The squeegee beam of a floor scrubber has to rock sideways by 2° each way to follow the floor, and come off by hand. Design the piece between the beam and its trailing arm. Datum: the axis of the beam's 38 mm suction tube, at the beam's flat top.

The beam is clamped from above by two M8 knobs, 72 mm to each side and 6 ahead of the tube. The rocking axis runs fore and aft, 24 mm up. Shoulder screws of 8 mm hold it, in flanged bushes of 10 mm outside with 1 mm collars. They stand on two cross plates whose inner faces are 80.4 mm apart, each with a 1 mm shim. The arm's two side plates stand at 30.5 to 34.5 mm from the middle, and their lower edges, 5.2 mm up, must meet this piece as rocking stops.

A caught blade pulls with 200 N. Dirty water everywhere. 200 a year.

The piece needs a flat face for the beam and two bearings above it, so it is one 4 mm stainless 304 blank with two ears bent up. There is no weld to distort the bearings, and 304 stands the dirty water.

The ears are 76 mm apart outside. With collars and shims that fills the 80.4 mm with 0.2 mm of play at each end. They are 44 mm wide and so pass between the side plates with 8.5 mm on each side. Holes of 10 mm take the bushes.

If one ear takes the whole 200 N, 20 mm above the plate, it bends with 4 N m. On a section of 44 × 4 that is 34 MPa.

The plate is 200 mm long. It reaches past both knobs, and lies under the arm's side plates, which stop the rocking on it. Its top is 4 mm up, so the gap is 1.2 mm, and at 34.5 mm from the middle that closes after 2°. The knobs pass 9 mm holes, and the suction tube a 41 mm hole, so the beam drops off without catching.

CAD program (OpenSCAD, mm):

```openscad
// Carrier. The beam is clamped under it; its two ears rock on the cross plates' screws.
// The tube's axis meets the beam's flat top at (0, 597, 44); -y is ahead, and z is up.

$fn = 96;
eps = 0.01;

M8_HOLE = 9;
ARM_T = 4;
CARRIER = [200, 76];
CARRIER_EAR = 44;
ROCK_Z = 68;
ROCK_BUSH = [8, 10, [15, 1], 4.5];
BEAM_Z = 40;
BEAM_T = 4;
KNOB_AT = [72, 591];
SPIGOT_Y = 597;
HOSE_D = 38;
SIDES = [1, -1];  // left, right

ON_CARRIER = BEAM_Z + BEAM_T + ARM_T;

length = CARRIER[0];
width = CARRIER[1];
bottom = ON_CARRIER - ARM_T;
ear_height = ROCK_Z + 13 - bottom;

module rounded_rectangle(size, radius) {
    offset(r = radius)
        square([size[0] - 2 * radius, size[1] - 2 * radius], center = true);
}

// Section of a bent sheet, open at the top; radius is inside the bends.
module strip(width, height, thickness, radius) {
    intersection() {
        translate([-width / 2, 0])
            square([width, height]);
        difference() {
            translate([0, height])
                rounded_rectangle([width, 2 * height], radius + thickness);
            translate([0, height + thickness])
                rounded_rectangle([width - 2 * thickness, 2 * height], radius);
        }
    }
}

module carrier() {
    difference() {
        union() {
            translate([0, SPIGOT_Y, bottom])
                linear_extrude(ARM_T)
                    rounded_rectangle([length, width - 4 * ARM_T - 2], 10);
            translate([0, SPIGOT_Y, bottom])
                rotate([90, 0, 90])
                    linear_extrude(CARRIER_EAR, center = true)
                        strip(width, ear_height, ARM_T, ARM_T);
        }
        translate([0, SPIGOT_Y, ROCK_Z])
            rotate([90, 0, 0])
                cylinder(d = ROCK_BUSH[1], h = width + 2 * eps, center = true);
        translate([0, SPIGOT_Y, bottom - eps])
            cylinder(d = HOSE_D + 3, h = ARM_T + 2 * eps);
        for (side = SIDES)
            translate([side * KNOB_AT[0], KNOB_AT[1], bottom - eps])
                cylinder(d = M8_HOLE, h = ARM_T + 2 * eps);
    }
}

carrier();
```
